On each side of a wearer's waist, an arm carries the load of an exoskeleton from the back plate forward to the hip linkage; left and right are mirror images. Measure forward from the upright hinge axis, and up from the back plate's datum. The hinge is a fork open from -8 to 18 mm, with an M6 clamp screw on the axis and two stop facets, 12° apart, 6 mm inboard of it. At 169 mm a 20 mm wide clevis sits on the outer side, its face 4 mm from the arm's middle plane, with M6 screws at -23 and -8 mm and 6 mm dowels at -33 and 3 mm. A belt clip takes M4 screws at 216 mm, heights -41 and -3, its face 3 mm from the middle plane. A side bracket takes 3.5 mm screws at 73 mm, heights -3 and 13. The clevis brings 490 N and up to 100 N·m of twist. Yearly need: 300.

Twist decides the thickness. In the full section, 28 mm deep, 100 N·m gives about 100 MPa of shear at 12 mm; at 8 mm it would be over 200, and the arm would twist about three times as far. So the blank is 12 mm 7075 plate, laser cut and anodised.

The clevis and clip want thinner metal, so the head is milled to 8 mm and then to 6 mm. I take the same amount off both faces and run every hole right through. The arm is then symmetric about its middle plane, and one piece turned over serves the other side.

The tongue's edges are milled to 26 mm to fit the fork, with a 6.1 mm hole along the hinge axis. The clevis dowels get reamed seats, because they take the load and any moment in the arm's plane. The twist tips the clevis off the face, and the screws' clamping holds it there. The clip's holes are tapped M4. Round holes and two windows take out mass, and 3 mm radii ease the steps in thickness.

CAD program (FreeCAD, mm):

```python
"""Belt arm. Forward is -x, and the hinge axis stands at x = 3; y is the height above the datum, and z = 0 the middle plane."""

import math
import FreeCAD as App
import Part
from FreeCAD import Vector

BELT_T = 12
SHEET = 8
ARM_T = 6
CLEAR = {3: 3.4, 3.5: 4, 4: 4.5, 5: 5.5, 6: 6.6, 8: 8.4}
LEAD_IN = 0.4
LOCATE = 0.02
KEY_D = 6
CLIP_HOLES = 38
BELT_FROM = 3
BELT_STEPS, STEP_R = ((-152, SHEET), (-177, ARM_T)), 3  # the arm's head is milled thinner under the clevis, and again under the clip
HINGE_Y = (-8, 18)
HINGE_NOSE = 7
HINGE_SCREW = 6
SIDE_FEET = ((-70, -3), (-70, 13))
BELT_CLIP_AT = (-213, -22)
GIMBAL_AT = (-166, -22)
CLEVIS_SCREWS = (-1, 14)
CLEVIS_DOWELS = (-11, 25)


def outline(corners):
    """A face from corners (x, y) or (x, y, radius)."""
    points, ends, edges = [Vector(c[0], c[1], 0) for c in corners], [], []
    for k, corner in enumerate(corners):
        here, radius = points[k], corner[2] if len(corner) > 2 else 0
        back, on = (points[k - 1] - here).normalize(), (points[(k + 1) % len(points)] - here).normalize()
        half = back.getAngle(on) / 2
        cut = radius / math.tan(half)
        if cut > 0.01:
            middle = here + (back + on).normalize() * (radius / math.sin(half) - radius)
            ends.append((here + back * cut, middle, here + on * cut))
        else:
            ends.append((here, None, here))
    for k, (start, middle, end) in enumerate(ends):
        edges.append(Part.LineSegment(ends[k - 1][2], start).toShape())
        if middle is not None:
            edges.append(Part.Arc(start, middle, end).toShape())
    return Part.Face(Part.Wire(edges))


def drilled(d, thickness, points):
    """Cutters for holes right through a plate."""
    return [Part.makeCylinder(d / 2, thickness + 1, Vector(x, y, -thickness / 2 - 0.5)) for x, y in points]


def seat(d, thickness, x, y):
    """Reamed through a plate, with a lead-in on both faces."""
    cutters = drilled(d, thickness, [(x, y)])
    for side in (1, -1):
        cutters.append(Part.makeCone(d / 2 + LEAD_IN + 0.2, d / 2 - 0.2, LEAD_IN + 0.4,
                                     Vector(x, y, side * (thickness / 2 + 0.2)), Vector(0, 0, -side)))
    return cutters


def prism(corners, low, high):
    face = outline(corners)
    face.translate(Vector(0, 0, low))
    return face.extrude(Vector(0, 0, high - low))


def box(x0, x1, y0, y1, radius=0):
    return [(x0, y0, radius), (x1, y0, radius), (x1, y1, radius), (x0, y1, radius)]


def make_belt_arm():
    nose = BELT_FROM + HINGE_NOSE
    part = prism([(-218, -47, 4), (-155, -48, 5), (-150, -19, 20), (-125, -8, 30), (nose, HINGE_Y[0]), (nose, HINGE_Y[1]),
                  (-12, HINGE_Y[1], 60), (-156, 23, 25), (-184, 4, 15), (-218, 3, 4)], -BELT_T / 2, BELT_T / 2)
    for window in (box(-208, -176, -41, -3, 6), [(-150, 14, 7), (-150, -3, 7), (-127, 2, 5), (-127, 13, 5)]):
        part = part.cut(prism(window, -BELT_T, BELT_T))

    for x, thickness in BELT_STEPS:
        step = prism([(x - 80, thickness / 2), (x, thickness / 2, STEP_R), (x, BELT_T), (x - 80, BELT_T)], -60, 60)
        for angle in (90, -90):
            part = part.cut(step.rotated(Vector(0, 0, 0), Vector(1, 0, 0), angle))

    bores = []
    for y in CLEVIS_DOWELS:
        bores += seat(KEY_D + LOCATE, SHEET, GIMBAL_AT[0], GIMBAL_AT[1] + y)
    bores += drilled(CLEAR[6], SHEET, [(GIMBAL_AT[0], GIMBAL_AT[1] + y) for y in CLEVIS_SCREWS])
    bores += drilled(4, ARM_T, [(BELT_CLIP_AT[0], BELT_CLIP_AT[1] + side * CLIP_HOLES / 2) for side in (1, -1)])
    bores += drilled(CLEAR[3.5], BELT_T, SIDE_FEET)
    bores += drilled(12, BELT_T, [(-54, 5.5), (-89, 6)])
    bores += drilled(9, BELT_T, [(-110, 6.5)])
    bores.append(Part.makeCylinder((HINGE_SCREW + 0.1) / 2, HINGE_Y[1] - HINGE_Y[0] + 1,
                                   Vector(BELT_FROM, HINGE_Y[0] - 0.5, 0), Vector(0, 1, 0)))
    for bore in bores:
        part = part.cut(bore)
    return part.removeSplitter()


result = make_belt_arm()
Part.show(result)
```
